Please design the holder for the airspeed probe of a small survey aircraft. The probe must point straight ahead, because any tilt falsifies the reading.

Datum: x to the left of the centreline, y aft from the nose, z up from the chord plane. The probe's axis runs along y at x = 143, z = -9, from its tip at y = 94. Its rear part is a 6 mm round sleeve from y = 133 to 170. The sleeve passes aslant through a 6.2 mm wide slot in the 1.2 mm ASA belly skin, and your part sits on the inside of that skin.

The skin's inner face slopes both ways. At x = 136 it lies at about z = -11 for y = 148 and -13.5 for y = 165. At x = 150 it lies at about -7 and -10.5.

Hoses leave the probe behind y = 170, so stay ahead of that. Loads are light knocks in handling. It's outdoors, wet and warm. 200 a year.

Two things have to be matched at once: a skin that slopes in two directions and a probe that must lie level. A small printed block does both. Its underside follows the skin's slopes, and a straight groove parallel to y carries the sleeve, so the part sets the probe level. It doesn't set the heading: nothing keys the block to the smooth skin, and the sleeve can still swing about 5° to one side in the slot. So the block is glued with the belly shell in a printed jig. The jig hooks over the shell's front edge, butts against its side edge, which is trimmed straight at x = 190, and holds the probe's tip within 0.5 mm of x = 143, z = -9 until the glue has set. The slot grips the sleeve about 50 mm behind the tip with 0.1 mm of play to each side, so the heading is out by 0.6 mm in 50 at most, or 0.7°. The model below has only the block; it doesn't include the jig yet.

The groove is 6.2 mm wide, which leaves a glue line round the 6 mm sleeve, and it's open toward the skin so the block drops over the probe from inside. At 14 mm wide the block keeps 3.9 mm on each side of the groove for bonding to the belly. It's 17 mm long, from y = 148 to 165, clear of the hoses.

The top is flat at z = -3.5, with 2.4 mm left over the groove. It prints on that face with the groove upward, so the groove needs no support. ASA matches the skin it's glued to and stands sunlight.

The part in build123d (millimetres):

```python
"""Pitot saddle. Bonded over the slot from inside; it sets the probe level, and a gluing jig sets its heading"""

import math
from bisect import bisect
from functools import cache
from build123d import *

UP, DOWN = 1, -1
BOND = 0.1  # glue line
ROOT_X = 190
ROOT_FRONT, ROOT_REAR = 162, 585
UPPER_WEIGHTS = (0.18, 0.23, 0.06, 0)  # fullness of the upper face from nose to tail
LOWER_WEIGHTS = (0.12, 0.05, 0.13, 0.09)
SKIN = 1.2
SEAM = 0.18
POD_EDGE = 5
NOSE_BLEND = 120
POD_PLAN = [(0, 0, 672), (25, 4, 662), (50, 17, 641), (75, 40, 624), (100, 72, 612), (125, 107, 602), (150, 136, 594), (170, 151, 589), (ROOT_X, ROOT_FRONT, ROOT_REAR)]
HULL = [(0, 52, 130, 20, 112), (120, 68, 130, 30, 110), (260, 84, 128, 30, 102), (400, 88, 118, 25, 84), (520, 68, 86, 20, 58), (600, 50, 56, 18, 39), (680, 38, 34, 18, 25)]
ROUNDNESS = {UP: 0.35, DOWN: 0.55}
PITOT_X = 143
PITOT_Z = -9
PITOT_SLEEVE = 6
SADDLE_FROM, SADDLE_TO, SADDLE_W, SADDLE_TOP = 148, 165, 14, -3.5


def fair(rows):
    """The batten curve through a table: it gives the other columns at any value of the first."""
    keys, *columns = zip(*rows)
    steps = [b - a for a, b in zip(keys, keys[1:])]
    bends = [[0.0] * len(keys) for _ in columns]
    for values, bend in list(zip(columns, bends)) * 40:
        for i, (g, h) in enumerate(zip(steps, steps[1:]), 1):
            kink = (values[i + 1] - values[i]) / h - (values[i] - values[i - 1]) / g
            bend[i] = (6 * kink - g * bend[i - 1] - h * bend[i + 1]) / (2 * (g + h))

    @cache
    def at(key):
        i = min(max(bisect(keys, key) - 1, 0), len(steps) - 1)
        b = (key - keys[i]) / steps[i]
        a = 1 - b
        return [a * v[i] + b * v[i + 1] + ((a**3 - a) * m[i] + (b**3 - b) * m[i + 1]) * steps[i] ** 2 / 6 for v, m in zip(columns, bends)]

    return at


def aerofoil(share, side):
    """Height of one face over the chord line, in chords."""
    weights = UPPER_WEIGHTS if side == UP else LOWER_WEIGHTS
    return math.sqrt(share) * (1 - share) * sum(w * math.comb(3, i) * share**i * (1 - share) ** (3 - i) for i, w in enumerate(weights))


pod_plan = fair([(-x, *edges) for x, *edges in POD_PLAN[:0:-1]] + POD_PLAN)
hull = fair(HULL)


def pod_point(x, turn, side):
    """The pod's outside; turn runs from 0 at the front edge to pi at the rear edge."""
    front, rear = pod_plan(x)
    share = (1 - math.cos(turn)) / 2
    ahead, behind = share * (rear - front), (1 - share) * (rear - front)
    rise, width = hull(front + ahead)[:2] if side == UP else hull(front + ahead)[2:]
    across = math.exp(-ROUNDNESS[side] * (x / width) ** 2 - (1 - ROUNDNESS[side]) * (x / width) ** 4) * (1 - (x / ROOT_X) ** 6)
    height = (ROOT_REAR - ROOT_FRONT) * aerofoil(share, side) + share * POD_EDGE / 2 + rise * across * math.sqrt(math.tanh(ahead / NOSE_BLEND))
    return Vector(x, front + ahead, side * max(height * math.sqrt(math.tanh(4 * behind / POD_EDGE)), SEAM / 2))


@cache
def pod_normal(x, turn, side):
    across = pod_point(x + 0.1, turn, side) - pod_point(x - 0.1, turn, side)
    along = pod_point(x, turn + 0.001, side) - pod_point(x, turn - 0.001, side) if 0 < turn < math.pi else Vector(0, 0, side * math.cos(turn))
    return across.cross(along).normalized() * side


def skin_point(x, turn, side, depth):
    """The surface that lies depth under the pod's outside."""
    normal = pod_normal(x, turn, side)
    return pod_point(x, turn, side) - Vector(0, normal.Y, normal.Z) * (depth / (1 - normal.X**2))


def turn_at(x, y):
    front, rear = pod_plan(x)
    return math.acos(1 - 2 * (y - front) / (rear - front))


def skin_z(x, y, side, depth):
    aim = y
    for _ in range(4):
        point = skin_point(x, turn_at(x, aim), side, depth)
        aim += y - point.Y
    return point.Z


def at(places, z):
    return [Pos(x, y, z) for x, y in places]


with BuildPart() as saddle:
    for x in (PITOT_X - SADDLE_W / 2, PITOT_X + SADDLE_W / 2):
        with BuildSketch(Plane.YZ.offset(x)):
            Polygon(*[(y, skin_z(x, y, DOWN, SKIN + BOND / 2)) for y in (SADDLE_FROM, SADDLE_TO)], (SADDLE_TO, SADDLE_TOP), (SADDLE_FROM, SADDLE_TOP), align=None)
    loft(ruled=True)
    with BuildSketch(Plane.XZ.offset(-SADDLE_FROM)):
        with Locations((PITOT_X, PITOT_Z - 5)):
            SlotCenterToCenter(10, PITOT_SLEEVE + 2 * BOND, rotation=90)
    extrude(amount=SADDLE_FROM - SADDLE_TO, mode=Mode.SUBTRACT)

result = saddle.part
```
